- Gives a drone's liquid tank a level place to stand on a sloping frame rail.
- The rail's top face is 20 mm wide and falls 17.7° toward the tail. Datum: the rail's middle, measured along it.
- Two M5 rivet nuts sit in that face at 158 and 208 mm; their heads are 10 mm across and stand 1 mm proud.
- The tank's flat underside is level. Square to the rail, its plane is 14 mm above the face at 124 mm and 49 mm above it at 232 mm. The flat ends on a slant, at about 226 mm over the rail's inboard edge and 202 mm over its outboard edge; beyond that the tank curves up.
- Full, the tank weighs about 33 kg. In a landing at three times the weight, take half of it, 490 N, on one seat.
- Sun, rain and spilled crop chemicals.
- 4,000 a year.

The gap between rail and tank is a wedge, so the seat is one: 108 mm long, 20 mm wide, 14 to 49 mm high, cut level on top. It's moulded in PA6-GF30.

A solid wedge would sink and warp in the mould. Two pockets open from above leave a rim, a cross wall and a 4 mm floor. The cross wall is 3.2 mm thick at the floor and 2.6 mm at its top. The side walls run from about 3 mm at the floor to just under 2 mm at the tall end's top, because the outside and the pockets are both drafted. The rim still offers some 620 mm², and the tank's flat covers about 520 mm² of it, so 490 N presses at about 0.9 MPa.

Each pocket holds one M5 screw, driven down through the floor before the tank goes in; the heads stay well below the tank. Shallow recesses underneath take the rivet nuts' heads. They're 1.2 mm deep, so that the seat lies flat on the rail: 1 mm would leave no clearance, and a head that stands a little high would lift the seat.

Without a drain, the pockets would hold about 38 ml of rain and spilled chemicals between them. So each pocket has a 4 mm hole through its floor at the tail end, which is the low one, and a groove 5 mm wide and 2 mm deep underneath, which lets the liquid out over the rail's edge. The grooves run right across the seat: the same seat serves both rails, and near the tail a frame casting stands against the rail's inboard side and shuts the groove there, so the outboard end must always be open.

The part in CadQuery (millimetres):

```python
"""Tank seat. A wedge on the rail, level on top.

x runs along the rail from its middle toward the tail; z is square to the rail, whose top face is at z = 30.
"""

from math import atan2, cos, radians, sin, tan
import cadquery as cq

DRAFT, LONG_DRAFT = 1.0, 0.6
CLEAR = {3: 3.4, 4: 4.5, 5: 5.5, 6: 6.6, 8: 8.4}
ROOT_X = 293
FRONT_Z = 597
REAR_Z = 484
HINGE_TILT = 7
RAIL_X = -84
RAIL_W = 20
RAIL_H = 60
TANK_SHELF = 545

RAIL_SLOPE = atan2(
    FRONT_Z - REAR_Z - 2 * RAIL_X * sin(radians(HINGE_TILT)),
    2 * ROOT_X + 2 * RAIL_X * cos(radians(HINGE_TILT)),
)  # radians


def at_z(z, x=0):
    return cq.Workplane("XY", origin=(x, 0, z))


def rounded(length, width, r):
    return cq.Sketch().rect(length, width).vertices().fillet(r)


def shelf_z(x):
    """Height of the level tank shelf above the rail's middle line."""
    return (TANK_SHELF - (FRONT_Z + REAR_Z) / 2) / cos(RAIL_SLOPE) + x * tan(RAIL_SLOPE)


SEAT_X, SEAT_SCREW_X, SEAT_FLOOR = (112, 232), (158, 208), 4
RAIL_NUT = (7, 10, 1)  # M5 rivet nut: hole, head, head's height
DRAIN_X, DRAIN_D, DRAIN_GROOVE = (181, 226), 4, (5, 2)  # at each pocket's low end; the groove's width and depth

BOTTOM = RAIL_H / 2
BLANK_H = 60
THROUGH = SEAT_FLOOR + 1  # runs out into the pockets
screws = [(x, 0) for x in SEAT_SCREW_X]
drains = [(x, 0) for x in DRAIN_X]

x0, x1 = SEAT_X[0] + 12, SEAT_X[1]
seat = (
    at_z(BOTTOM, (x0 + x1) / 2)
    .placeSketch(rounded(x1 - x0, RAIL_W, 4))
    .extrude(BLANK_H, taper=DRAFT)
)

for a, b in ((SEAT_X[0] + 15, 184), (186, SEAT_X[1] - 3)):
    pocket = (
        at_z(BOTTOM + BLANK_H, (a + b) / 2)
        .placeSketch(rounded(b - a, 15, 2))
        .extrude(SEAT_FLOOR - BLANK_H, taper=LONG_DRAFT)
    )
    seat = seat.cut(pocket)

for d, depth in ((CLEAR[5] + 0.2, THROUGH), (RAIL_NUT[1] + 0.8, RAIL_NUT[2] + 0.2)):
    seat = seat.cut(at_z(BOTTOM).pushPoints(screws).circle(d / 2).extrude(depth, taper=DRAFT))

# drains, open at both sides of the seat
seat = seat.cut(
    at_z(BOTTOM).pushPoints(drains).rect(DRAIN_GROOVE[0], 2 * RAIL_W).extrude(DRAIN_GROOVE[1], taper=DRAFT)
)
seat = seat.cut(at_z(BOTTOM).pushPoints(drains).circle(DRAIN_D / 2).extrude(THROUGH, taper=DRAFT))

# level top
low, high = SEAT_X[0] - 10, SEAT_X[1] + 10
above_shelf = (
    cq.Workplane("XZ")
    .polyline([(low, shelf_z(low)), (high, shelf_z(high)), (high, 100), (low, 100)])
    .close()
    .extrude(RAIL_W, both=True)
)
result = seat.cut(above_shelf)
```
